- Front upper member of a welding machine's bed. It carries one end of a travelling beam. One per machine, 40 a year.
- Datum: left end of the bed, which is 4,000 mm long. A 3 mm plate closes each end of this member.
- Supports below, centred at 50, 1,350, 2,650 and 3,950.
- On top, along the centreline, lies a guide-rail pad 50 wide, from 490 to 3,970. Once it is welded on, it is tapped M6 right through at 58 places, 60 apart, centred at 2,230. It is also reamed 6 mm at eight places, 480 apart about the same centre, 14.5 toward the bed's middle.
- On the inner side a gear rack is held by 14 M5 screws, 245.04 apart, centred at 2,255.6 and 17.8 below the top.
- Load: 2,000 N down anywhere, and 1,500 N along the rack.
- Welding shop, painted with the bed.

The supports leave spans of 1,300 mm, and the guide rail above wants little sag. I take 100 x 100 square tube, sawn to 3,994 mm so that the end plates bring it to 4,000. With a 5 mm wall its second moment is about 2.7 million mm⁴, and 2,000 N at mid-span gives 0.16 mm, even counted as a simple beam.

The wall is settled by the rack. Its screws thread straight into the tube, and 5 mm gives an M5 thread six turns. The 14 holes are tapped in a jig, because the rack fixes their pitch.

The top wall has an 8 mm hole under every M6 thread and every reamed hole of the pad. The taps and the reamer can then run right through the pad without cutting into the tube.

The model, in CadQuery:

```python
"""Near top rail.

The origin is on the tube's axis at mid-length: 2,000 from the bed's left end and 50 below the top.
+z runs to the right along the bed, +y is up and +x points toward the bed's middle.
"""

import math
import cadquery as cq


def row(count, pitch):
    """Evenly spaced places about 0."""
    return [(k - (count - 1) / 2) * pitch for k in range(count)]


DOWEL_D = 6
GUIDE_W, GUIDE_HEIGHT = 23, 36  # HGR25 with HGW25CC
RAIL_PITCH = 60  # HGR15 to HGR25
BED_L = 4000
BED_TOP = 530
TUBE_W, TUBE_H, TUBE_WALL, TUBE_R = 100, 100, 5, 10
CAP_T = 3
BEAM_X = 1200
PAD_T = 10
PAD_Z, RESIN_T, PAD_RELIEF = BED_TOP + PAD_T, 3, 8
X_RAIL_L, X_RAIL_X, X_RAIL_Z = 3460, 2230, PAD_Z + RESIN_T
DATUM_PINS = [(-(GUIDE_W + DOWEL_D) / 2, y) for y in row(8, 480)]  # the near rail is pushed against them, the far one set from it
SEAT_Z = X_RAIL_Z + GUIDE_HEIGHT
SADDLE_SEAT = 3
SADDLE_Z = SEAT_Z - SADDLE_SEAT
MODULE = 2
PINION_TEETH = 20
TOOTH = math.pi * MODULE
RACK_X = BEAM_X + 168 * TOOTH
RACK_SCREWS = row(14, 39 * TOOTH)
RACK_SCREW_D = 5
RACK_SCREW_DROP = 10.5
PILLOW_H = 33.3
SHAFT_Z = SADDLE_Z - PILLOW_H
RACK_Z = SHAFT_Z - MODULE * PINION_TEETH / 2  # pitch line


def box_tube(w, h, wall, r, length):
    """Hollow section along Z, about the origin."""
    outer = cq.Workplane("XY").box(w, h, length).edges("|Z").fillet(r)
    bore = cq.Workplane("XY").box(w - 2 * wall, h - 2 * wall, length).edges("|Z").fillet(r - wall)
    return outer.cut(bore)


def rail_holes(length):
    return row(int(length - 30) // RAIL_PITCH + 1, RAIL_PITCH)


level = BED_TOP - TUBE_H / 2

rack = [(RACK_Z - RACK_SCREW_DROP - level, RACK_X + x - BED_L / 2) for x in RACK_SCREWS]
rack_taps = (
    cq.Workplane("YZ", origin=(TUBE_W / 2, 0, 0))
    .pushPoints(rack)
    .circle(RACK_SCREW_D / 2)
    .extrude(-TUBE_WALL)
)

under_pad = [(0, y) for y in rail_holes(X_RAIL_L)] + DATUM_PINS  # room for the pad's taps and reamer to run out
pad_reliefs = (
    cq.Workplane("XZ", origin=(0, TUBE_H / 2, 0))
    .pushPoints([(-x, X_RAIL_X + y - BED_L / 2) for x, y in under_pad])
    .circle(PAD_RELIEF / 2)
    .extrude(TUBE_WALL)
)

tube = box_tube(TUBE_W, TUBE_H, TUBE_WALL, TUBE_R, BED_L - 2 * CAP_T)
result = tube.cut(rack_taps).cut(pad_reliefs)
```
